Two valve motors hang side by side under a flat plate on a prosthetic knee's damper and must stay dry for an hour under 3 m of water. Taking the damper's axis and the plate's underside as datum, the motors' centres lie 20.5 mm behind the axis and 8.5 mm to each side; each motor is 10 mm deep, 12 mm wide and 32 mm long with its encoder. The plate spans 8 to 28 mm behind the axis and 18.5 mm to each side, with M3 screws 11.3 mm behind and 15 mm to each side, while a 28 mm round neck of the damper runs down the axis. A loom of 14 fine wires has to leave forward and downward at 45°, to pass under the pivot on which the damper swings. Yearly need: 1,000.

One deep can over both motors gives a single sealed joint and a single cable exit. I mould it in PBT-GF30, with a 2 mm flange that follows the plate and is cut away round the damper's neck.

Space in front is tight. The room is 10.8 mm deep at its mouth and the wall 1 mm thick, which brings the outside to 14.1 mm from the axis, just clear of the neck's 14 mm radius. With 0.6° of draft the room still clears the encoders at the far end. It is 38 mm long, so about 6 mm remains for the wires.

Three metres of water is 0.03 MPa. Even over a 30 mm span, a 1 mm wall sees no more than about 14 MPa.

The lower front edge is a 45° chamfer, thickened to 2.5 mm, so the loom's potting has some length to hold. Its 3.6 mm hole is drilled afterwards, which saves a slanting slide in the mould.

The model, in FreeCAD:

```python
"""Motor housing."""

import math
import FreeCAD as App
import Part
from FreeCAD import Vector

SIDES = (-1, 1)  # medial, lateral
STORE_R = 14
BLOCK_BACK = -28
BLOCK_FRONT = -8
BLOCK_HALF = 18.5
VALVE_X = -20.5
VALVE_Y = 8.5
MOTOR_SCREW = (-11.3, 15)
CAN_DEEP, CAN_WALL, CAN_EAR, CAN_FLOOR = 38, 1, 2, 2
LOOM_MOUTH, LOOM_WAY, LOOM_WALL = Vector(-18, 0, -CAN_DEEP), Vector(1, 0, -1).normalize(), 2.5  # the loom leaves by a chamfer, aimed to pass under the damper's pivot
LOOM_HOLE = 3.6
DRAFT = 0.6


def outline(corners, z):
    """A right-angled polygon at height z; the third number rounds that corner."""
    points = [Vector(u, v, z) for u, v, _ in corners]
    arcs = []
    for i, (_, _, radius) in enumerate(corners):
        corner = points[i]
        back = (points[i - 1] - corner).normalize()
        on = (points[(i + 1) % len(points)] - corner).normalize()
        middle = corner + (back + on) * (radius * (1 - math.sqrt(0.5)))
        arcs.append((corner + back * radius, middle, corner + on * radius))
    edges = []
    for i, arc in enumerate(arcs):
        edges.append(Part.Arc(*arc).toShape())
        edges.append(Part.LineSegment(arc[2], arcs[(i + 1) % len(arcs)][0]).toShape())
    return Part.Wire(edges)


def rectangle(u0, u1, v0, v1, radius, z):
    return outline([(u, v, radius) for u, v in ((u0, v0), (u1, v0), (u1, v1), (u0, v1))], z)


def motor_flange():
    plan = outline([(BLOCK_BACK, -BLOCK_HALF, 5), (BLOCK_FRONT, -BLOCK_HALF, 3), (BLOCK_FRONT, BLOCK_HALF, 3), (BLOCK_BACK, BLOCK_HALF, 5)], -CAN_EAR)
    flange = Part.Face(plan).extrude(Vector(0, 0, CAN_EAR))
    return flange.cut(Part.makeCylinder(STORE_R + 0.15, CAN_EAR + 2, Vector(0, 0, -CAN_EAR - 1)))


def can_form(share):
    """The motors' room, and so great a share of the wall round it."""
    x, y, wall = 5.4, VALVE_Y + 6.5, share * CAN_WALL
    deep = CAN_DEEP + share * CAN_FLOOR
    plans = []
    for z in (0, -deep):
        grow = wall + z * math.tan(math.radians(DRAFT))
        plans.append(rectangle(VALVE_X - x - grow, VALVE_X + x + grow, -y - grow, y + grow, 0.6 + grow, z))
    block = Part.makeLoft(plans, True, True)
    return block.cut(Part.makeCylinder(30, 15, LOOM_MOUTH - LOOM_WAY * ((1 - share) * LOOM_WALL), LOOM_WAY))


def can_moulding():
    can = motor_flange().fuse(can_form(1)).removeSplitter()
    can = can.cut(can_form(0))
    for s in SIDES:
        can = can.cut(Part.makeCylinder(3.4 / 2, CAN_EAR + 2, Vector(MOTOR_SCREW[0], s * MOTOR_SCREW[1], -CAN_EAR - 1)))
    return can


housing = can_moulding()
housing = housing.cut(Part.makeCylinder(LOOM_HOLE / 2, LOOM_WALL + 0.5, LOOM_MOUTH, -LOOM_WAY))

result = housing.removeSplitter()
Part.show(result)
```
